In a drone's camera gimbal, this arm carries the pitch motor and the camera from the roll motor. Put the origin on the roll motor's face, with z along its axis and the motor on the +z side. The pitch motor's face is at x = 8.9, its axis parallel to x at z = −18.4, with motor and camera on the −x side. Both motors are 14 mm across, with a 5 mm spigot, two M1.6 screws on a 9.6 mm circle along y, and a hollow shaft for cables, which must also cross from one side of the arm to the other. Peak torque is 5 mN·m. At 40° of roll either way, fixed rails meet an edge at y = 8, from 10 to 13 mm beside the roll axis. The camera's drum has a 10 mm radius, and its two end-stop lugs sweep out to 12.2 mm, between x = −6.6 and −3.1; the arm must catch them at y = 0. A year's need is 50,000.

The two motor faces stand at right angles, so the arm is a crank: a plate behind the roll motor and a leg down to the pitch motor, 16 mm wide at the roll motor's face, 15 mm at the pitch motor's axis, and 2.4 mm thick at both motor seats. Any flex would show in the picture, and aluminium is stiff and draws heat from the motors. Die casting suits 50,000 a year and forms the end stops with the arm.

On the side away from the leg, the plate runs on to x = −11.8. That ear gives the rail there about 1.6 mm of edge to meet; on the other side the leg does it.

A tapered stud, 3.2 mm at its root, hangs at x = −5 and ends 0.6 mm short of the drum. It overlaps the lugs by 1.6 mm.

The leg is cast with 2.2° of draft, so its motor seat is milled square afterwards. Spigot and screw holes are drilled, and so is a 4.5 mm hole high in the leg for the cables.

Without draft, the ear's end face would drag in the die. So it leans in by 1.5° from z = 0 down, like the arm's sides; that takes 0.06 mm off its lower edge and leaves the edge that the rail meets as it is.

CAD program (CadQuery, mm):

```python
"""Roll arm."""

import math
import cadquery as cq

DRAFT = 1.5
ROLL_X, CAMERA_X = -60.6, -79
CAMERA_Y = -6.6  # the camera hangs to the left of the roll axis, and so balances its pitch motor
GIMBAL_D = 14
GIMBAL_H = 6.5
GIMBAL_PCD = 9.6
GIMBAL_PILOT = 5
CRANK_T, CRANK_W, CRANK_BEND, CRANK_DRAFT = 2.4, 16, 1.5, 2.2
CRANK_WAY_D, CRANK_WAY_Z, CRANK_SCREW_D = 4.5, 5.6, 1.8
ROLL_EAR = 11.8
STUD_Y = -5
STUD_D = 3.2
STUD_GAP = 0.6
DRUM_D = 20
DRUM_W = 18
ROLL_CRANK = (CAMERA_Y + DRUM_W / 2 + GIMBAL_H, ROLL_X - CAMERA_X)


def tan(degrees):
    return math.tan(math.radians(degrees))


def crank_side(reach, drop):
    """The side view of a gimbal arm as cast, and the two heights at which the leg's milled seat ends, top and bottom."""
    seat_top, bottom = -drop + GIMBAL_D / 2 + 0.6, -drop - GIMBAL_D / 2 - 0.3
    inner = lambda z: reach - 0.25 - (z - bottom) * tan(CRANK_DRAFT)
    outer = lambda z: reach + CRANK_T + 0.25 - (z - seat_top) * tan(CRANK_DRAFT)
    return [(-ROLL_EAR - 1, 0), (outer(0), 0), (outer(bottom - 1), bottom - 1), (inner(bottom - 1), bottom - 1),
            (inner(-CRANK_T), -CRANK_T), (-ROLL_EAR - 1, -CRANK_T)], seat_top, bottom


def crank_casting(reach, drop):
    """One motor sits on z = 0, about the z axis; the next inside the leg, on x = reach, about z = -drop."""
    side, _, bottom = crank_side(reach, drop)
    half, foot = CRANK_W / 2, CRANK_W / 2 + bottom * tan(DRAFT)
    (outer_x, outer_z), (inner_x, inner_z) = side[1], side[4]
    profile = (
        cq.Workplane("XZ")
        .polyline(side).close()
        .extrude(CRANK_W, both=True)
        .edges(cq.selectors.NearestToPointSelector((outer_x, 0, outer_z))).fillet(CRANK_BEND + CRANK_T)
        .edges(cq.selectors.NearestToPointSelector((inner_x, 0, inner_z))).fillet(CRANK_BEND)
    )
    front = (
        cq.Workplane("YZ", origin=(-ROLL_EAR - 1, 0, 0))
        .polyline([(half, 0), (-half, 0), (-foot, bottom), (foot, bottom)]).close()
        .extrude(reach + 6 + ROLL_EAR + 1)
        .edges("|X and <Z").fillet(foot - 0.3)
    )
    # The end leans in like the sides, so that it leaves the die
    x0, x1, y = -ROLL_EAR, reach + 6, half + 0.3
    plan = cq.Sketch().polygon([(x0, -y), (x1, -y), (x1, y), (x0, y), (x0, -y)]).vertices("<X").fillet(1)
    end = cq.Workplane("XY").placeSketch(plan).extrude(bottom - 1, taper=DRAFT)
    # The stop of the next axis
    stud = (
        cq.Workplane("XY", origin=(STUD_Y, 0, -CRANK_T))
        .circle(STUD_D / 2)
        .extrude(DRUM_D / 2 + STUD_GAP - drop + CRANK_T, taper=2.5)
    )
    return profile.intersect(front).intersect(end).union(stud)


CRANK_HOLES = [(0, GIMBAL_PILOT + 0.1), (GIMBAL_PCD / 2, CRANK_SCREW_D), (-GIMBAL_PCD / 2, CRANK_SCREW_D)]

reach, drop = ROLL_CRANK
_, seat_top, bottom = crank_side(reach, drop)
seats = (
    cq.Workplane("XY", origin=(0, 0, seat_top))
    .pushPoints([(reach - 2, 0), (reach + CRANK_T + 2, 0)])
    .rect(4, 2 * CRANK_W)
    .extrude(bottom - 1 - seat_top)
)
arm = crank_casting(reach, drop).cut(seats)
for y, d in CRANK_HOLES:
    arm = arm.cut(cq.Workplane("XY").center(0, y).circle(d / 2).extrude(-CRANK_T))
# The second motor's holes, and the cables' way through the leg
for y, d in CRANK_HOLES:
    arm = arm.cut(cq.Workplane("YZ", origin=(reach, y, -drop)).circle(d / 2).extrude(CRANK_T))
arm = arm.cut(
    cq.Workplane("YZ", origin=(reach - 2, 0, -CRANK_WAY_Z)).circle(CRANK_WAY_D / 2).extrude(CRANK_T + 3)
)

result = arm
```
